Each suction cup of a tile gripper hangs on a sliding stem, which also carries its vacuum. Heights are from the top of the gripper's plate.

- Guide: a bronze bush with an 18 mm bore, from -19 to 3 mm. Its flange on top is 30 mm across and is the stem's lower stop.
- Cup: G1/4 female thread 12 mm deep. Its sealing washer's upper face lies at -26.5 mm when the cup hangs free.
- A spring with 26 mm inside diameter surrounds the stem between cup and plate.
- The cup must be able to rise by 8 mm.
- Hose fitting: G1/8 with a 6 mm thread, screwed in from above.
- The cup pulls with up to 350 N.
- Cups are changed often, so the stem must be held against turning.
- Wet adhesive and grit; it slides at every tile.
- 480 a year.

This is a slide, a pipe and a stop in one, and all of it is round, so it is turned from bar. Stainless 303 machines well and does not rust in wet adhesive, which would spoil the sliding surface.

The shank is 17.94 mm in the 18 mm bush. A 24 mm head rests on the bush's flange at 3 mm and carries the cup when it hangs. Pushed up, the head simply lifts.

Below, an 11 mm long G1/4 end, threaded over 8.5 mm, takes the cup, and the shank's shoulder presses on the sealing washer. The relief above the thread is the weakest section: 11 mm outside and 4 mm inside, so 350 N gives 4 MPa.

The full rise of 8 mm needs a shorter bush. The washer is 17.9 mm across and lies loose round the 11 mm relief; at full rise its upper face is at -18.5 mm, 0.5 mm inside a bush that ends at -19 mm, so a washer that sits off centre would strike the bush's end after 7.5 mm. The bush's designer is therefore asked to take 1 mm off its lower end, so that it ends at -18 mm, which leaves 0.5 mm free. The stem's own sizes suit the shorter bush.

The 4 mm bore carries the vacuum. It opens into a G1/8 port in the head, 8 mm deep for the fitting's 6 mm. Two flats, 21 mm apart, take a spanner while a cup is changed, and stop 1.5 mm above the head's seat so that it stays fully round.

The model, in FreeCAD:

```python
"""Cup stem. z = 0 is the top of the bottom plate; the cup's thread is G1/4 and the fitting's G1/8, each with the sealing face of ISO 1179."""

import math
import FreeCAD as App
import Part
from FreeCAD import Vector

EDGE = 0.5
Z = Vector(0, 0, 1)
CUP = (115, 19)
CUP_Z = -47
STEM = 18
G_QUARTER = (13.157, 1.337)
G_EIGHTH = (9.728, 0.907)
G_TAP_DRILL = 8.8
STEM_TOP, FITTING = 9, (13, 16, 6)  # the push-in fitting: across flats, height, thread
CUP_BUSH, CUP_SEAL = (24, 18, 30, 3), 1.5  # bush: outside, length that clears the washer at full rise, flange, its thickness


def profile(points, edge=EDGE):
    """The half section of a round piece from (diameter, z); square outer corners are chamfered."""
    spots = [Vector(d / 2, 0, z) for d, z in points]
    sense = sum(a.cross(b).y for a, b in zip(spots, spots[1:] + spots[:1]))
    broken = []
    for k, spot in enumerate(spots):
        back, on = spots[k - 1] - spot, spots[(k + 1) % len(spots)] - spot
        square = abs(math.degrees(back.getAngle(on)) - 90) < 1 and on.cross(back).y * sense > 0
        if edge and square and spot.x and min(back.Length, on.Length) > 2.5 * edge:
            broken += [spot + way * (edge / way.Length) for way in (back, on)]
        else:
            broken.append(spot)
    return Part.Face(Part.makePolygon(broken + broken[:1]))


def bore(point, out, diameter, depth):
    """The tool for a hole that starts at `point` on a face that looks along `out`."""
    return Part.makeCylinder(diameter / 2, depth, point, out * -1)


def block(x0, x1, y0, y1, z0, z1):
    corner = Vector(min(x0, x1), min(y0, y1), min(z0, z1))
    return Part.makeBox(abs(x1 - x0), abs(y1 - y0), abs(z1 - z0), corner)


port = True

cup, thread, head = CUP_Z + CUP[1] + CUP_SEAL, G_QUARTER[0], CUP_BUSH[3]
stem = profile([
    (4, cup - 11),
    (thread, cup - 11),
    (thread, cup - 2.5),
    (11, cup - 2.5),
    (11, cup),
    (STEM - 0.06, cup),
    (STEM - 0.06, head),
    (24, head),
    (24, STEM_TOP),
    (4, STEM_TOP),
]).revolve(Vector(0, 0, 0), Z, 360)
if port:
    stem = stem.cut(bore(Vector(0, 0, STEM_TOP), Z, G_EIGHTH[0], FITTING[2] + 2))
    stem = stem.cut(bore(Vector(0, 0, STEM_TOP), Z, G_TAP_DRILL, FITTING[2] + 4))
for side in (-1, 1):  # spanner flats
    stem = stem.cut(block(side * 10.5, side * 13, -12, 12, head + 1.5, STEM_TOP))

result = stem.removeSplitter()
Part.show(result)
```
